Design the right front caster's stem for a mower: it swivels freely, trails its wheel and drops when the machine is lifted. Outdoors, 4,000 a year.

Datum: the ground under the swivel axis; x rearward, y outward, z up, mm. Two plain bushes of 8.08 bore guide it, with outer faces at z 100 and 119. On the ground a bought collar, 8 bore and 8 long, rests under the lower bush. A ring magnet, 12 × 4 × 3, sits on the stem's top, 6 above the upper bush, and limits the drop.

The wheel is 76 in diameter and 32 wide, centred at (23, 0, 38). Its two bearings have 8 bore; their inner rings end at y 5 outside, and at y −10 rest against a second such collar. The outer side must stay clear for a cap. A hand on the machine can put 240 N on this wheel.

One bent bar can be swivel, leg and axle at once, since bushes, collars and bearings all take 8 mm. I use bright 304 stainless bar of 5/16 inch, 7.94 mm, which slides into all of them as it comes.

The outer side must stay clear, so the leg comes down on the inner side, with its centre 30 mm from the wheel's middle. That leaves 10 mm to the wheel's face. All three bends have a 12 mm radius, and straight lengths remain where the collars sit.

The elbow is the worst place. It lies 34.5 mm from the load's line, so 240 N gives at most 8.3 Nm, which is 170 MPa in a straight bar. So tight a bend adds a third to the bending stress on its inside, though part of the moment only twists the bar there. The peak is about 195 MPa, just below the 210 MPa or so at which soft 304 yields. A 6 mm bar would see about 390 MPa even if it were straight, and bend.

The top ends at z 125 and is tapped M3 for the magnet's screw. The axle is tapped M4 and ends at y 4.8, just short of the bearing, so a washer there clamps the inner rings against the collar.

The part in build123d (millimetres):

```python
"""Right stem."""

import math
from build123d import *

TRAIL = 23
STEM_DROP = 6
CASTER_R = 38
STEM_BAR = 7.938
STEM_BEND_R = 12
STEM_KNEE = 84
STEM_ELBOW = (6, 68)
STEM_LEG = 30
STEM_TIP = 4.8
STEM_TAP = 9
TUBE_TOP = 118
STEM_THREADS = [(3, 2.5), (4, 3.3)]  # thread and tap drill at the top and in the axle
STEM_TOP = TUBE_TOP + 1 + STEM_DROP
CUT = Mode.SUBTRACT


def bends(plan):
    """For each corner: its place, its radius, the ways in and out, the angle it turns by, and the bisector to the left."""
    spots = [Vector(x, y) for x, y, _ in plan]
    for k, (here, (_, _, r)) in enumerate(zip(spots, plan)):
        a, b = (here - spots[k - 1]).normalized(), (spots[(k + 1) % len(spots)] - here).normalized()
        yield here, r, a, b, math.atan2(a.cross(b).Z, a.dot(b)), Vector(-a.Y - b.Y, a.X + b.X).normalized()


def drawn_in(plan, inset):
    """The plan that lies inset inside this one."""
    hand, corners = math.copysign(1, sum(turn for *_, turn, _ in bends(plan))), []
    for here, r, _, _, turn, left in bends(plan):
        tip = here + left * (hand * inset / math.cos(turn / 2))
        corners.append((tip.X, tip.Y, max(r - inset * hand * math.copysign(1, turn), 0.5) if r else 0))
    return corners


def outline(plan, inset=0.0, z=0.0, plane=Plane.XY):
    """Sketch of a plan with rounded corners, drawn in by inset, at height z over the plane."""
    corners = []
    for here, r, a, b, turn, left in bends(drawn_in(plan, inset)):
        tip, run = here + Vector(0, 0, z), r * abs(math.tan(turn / 2))
        corners.append((tip - a * run, tip + left * math.copysign(r / math.cos(turn / 2) - r, turn), tip + b * run, r))
    edges = []
    for (start, middle, end, r), following in zip(corners, corners[1:] + corners[:1]):
        assert (following[0] - end).dot(following[1] - middle) > 0, f"corner radii overlap at {end}"
        edges += [Edge.make_three_point_arc(start, middle, end)] if r else []
        edges.append(Edge.make_line(end, following[0]))
    return plane.location * Face(Wire(edges))


def turned(profile):
    """A profile of (radius, z) or (radius, z, corner radius) revolved about z."""
    with BuildPart() as body:
        revolve(outline([(*p, 0)[:3] for p in profile], plane=Plane.XZ), axis=Axis.Z)
    return body.part


def stem_line(side):
    """Corners of the stem's centre line, from its top to the axle's tip; the leg comes down the wheel's inner side."""
    return [Vector(0, 0, STEM_TOP), Vector(0, 0, STEM_KNEE), Vector(STEM_ELBOW[0], -side * STEM_LEG, STEM_ELBOW[1]), Vector(TRAIL, -side * STEM_LEG, CASTER_R), Vector(TRAIL, side * STEM_TIP, CASTER_R)]


line = stem_line(1)
with BuildPart() as stem:
    with BuildLine() as path:
        FilletPolyline(*line, radius=STEM_BEND_R)
    with BuildSketch(Plane.XY.offset(STEM_TOP)):
        Circle(STEM_BAR / 2)
    sweep(path=path.line)
    for end, (d, drill) in zip((Plane(line[0], z_dir=(0, 0, -1)), Plane(line[-1], z_dir=(0, -1, 0))), STEM_THREADS):
        with Locations(end):
            add(turned([(0, 0), (d / 2, 0), (d / 2, STEM_TAP), (drill / 2, STEM_TAP), (drill / 2, STEM_TAP + 3 - 0.3 * drill), (0, STEM_TAP + 3)]), mode=CUT)

result = stem.part
```
